Under 25 kN of air a load lock's lid, 524 wide and 16 thick, bows inward, and a pair of these stiffens it and gives people a grip for handling it. From the middle of its foot on the lid, each is met on one face by two round ties, 19 across, 87 to either side and 33.5 up, which join it to its partner 122 away; there is room for 524 of length, 120 of height, and 24 toward the windows on the other side. The bowing lid presses up on each end with an estimated 1.3 kN and slides about 0.2 along it at every pump-down; a factor of 2 on yield is wanted, at up to 100 °C, and 24 are needed a year.

Bending is greatest in the middle and fades toward the ends, so the rib is an arch: 48 high at its crown, 12 at its tips, 512 long. It is milled from 14 mm thick 6061-T6 and anodised, since hands hold it.

A slot 122 wide and up to 22 high takes the fingers. It leaves a foot of 12 and a bow of 14, so the rib keeps its full depth there.

Two M4x45 beside the slot, 75 from the middle, tie the rib to the lid. The ends must slide, and clamped screws would be bent at each pump-down. So at 227 a shoulder screw, 4 across and 8 long, stands in a 5.2 hole over a land of 7.7: that gives 0.6 each way and 0.3 under the head.

The counterbores cost strength, most of all those at 227. There 1.3 kN at the rib's tip, 29 further out, bends it with 37.7 N·m. With tips only 3 high, the rib would be 12.9 high at that place, and I estimate 211 MPa, a factor near 1.1 on 240. That misses the 2 asked for. So the tips are 12 high, which makes the rib 19.8 high at the counterbores. The same load then gives about 90 MPa, a factor near 2.7. It is still 2 at 1.7 kN, which leaves room for the greater load that a stiffer rib draws. That too is to be tested.

The part in build123d (millimetres):

```python
"""Rib."""

from build123d import *

CLEAR = {2: 2.4, 3: 3.4, 4: 4.5, 5: 5.5, 6: 6.6, 8: 9}
COUNTERBORE = {3: 6, 4: 7.5, 5: 9.5, 6: 11}
RIB_L, RIB_H, RIB_T = 512, 48, 14
RIB_END = 12  # leaves enough height at the end screws' counterbores
HANDHOLD_W, HANDHOLD_R = 122, 5
HANDHOLD_Z, HANDHOLD_WEB = 12, 14
RIB_SCREW_X, RIB_END_SCREW_X = 75, 227
RIB_SCREW_L, RIB_SCREW_GRIP = 45, 8
RIB_END_SHOULDER, RIB_END_HEAD = 4, 7  # diameters of the shoulder screw
RIB_SHOULDER_L, RIB_END_PLAY, RIB_END_FLOAT = 8, 0.3, 1.2  # play under the head, and across both holes
RIB_END_HOLE, RIB_END_COUNTERBORE = RIB_END_SHOULDER + RIB_END_FLOAT, RIB_END_HEAD + RIB_END_FLOAT
RIB_LAND, RIB_END_LAND = RIB_SCREW_L - RIB_SCREW_GRIP, RIB_SHOULDER_L - RIB_END_PLAY
TIE_X = 87
TIE_Z = 33.5
TIE_SCREW_SUNK = 5.5
BELOW = (Align.CENTER, Align.CENTER, Align.MAX)
SIDES = (-1, 1)


def seat(x, y, z, out):
    return Plane((x, y, z), z_dir=out).location


def drill(diameter, depth):
    Cylinder(diameter / 2, depth, align=BELOW, mode=Mode.SUBTRACT)


def counterbore(size, sunk, depth):
    drill(COUNTERBORE[size], sunk)
    drill(CLEAR[size], depth)


with BuildPart() as rib:
    with BuildSketch(Plane.XZ):
        with BuildLine():
            crown = ThreePointArc((-RIB_L / 2, RIB_END), (0, RIB_H), (RIB_L / 2, RIB_END))
            Polyline((RIB_L / 2, RIB_END), (RIB_L / 2, 0), (-RIB_L / 2, 0), (-RIB_L / 2, RIB_END))
        make_face()
    extrude(amount=RIB_T / 2, both=True)
    with BuildSketch(Plane.XZ) as handhold:
        with Locations((0, HANDHOLD_Z)):
            Rectangle(HANDHOLD_W, RIB_H, align=(Align.CENTER, Align.MIN))
        with Locations((0, RIB_H - crown.radius)):
            Circle(crown.radius - HANDHOLD_WEB, mode=Mode.INTERSECT)
        fillet(handhold.vertices(), HANDHOLD_R)
    extrude(amount=RIB_T / 2, both=True, mode=Mode.SUBTRACT)
    with Locations(*[(s * RIB_SCREW_X, 0, RIB_H) for s in SIDES]):
        counterbore(4, RIB_H - RIB_LAND, RIB_H)
    with Locations(*[(s * RIB_END_SCREW_X, 0, RIB_H) for s in SIDES]):
        drill(RIB_END_COUNTERBORE, RIB_H - RIB_END_LAND)
        drill(RIB_END_HOLE, RIB_H)
    with Locations(*[seat(s * TIE_X, -RIB_T / 2, TIE_Z, (0, -1, 0)) for s in SIDES]):
        counterbore(5, TIE_SCREW_SUNK, RIB_T)

result = rib.part
```
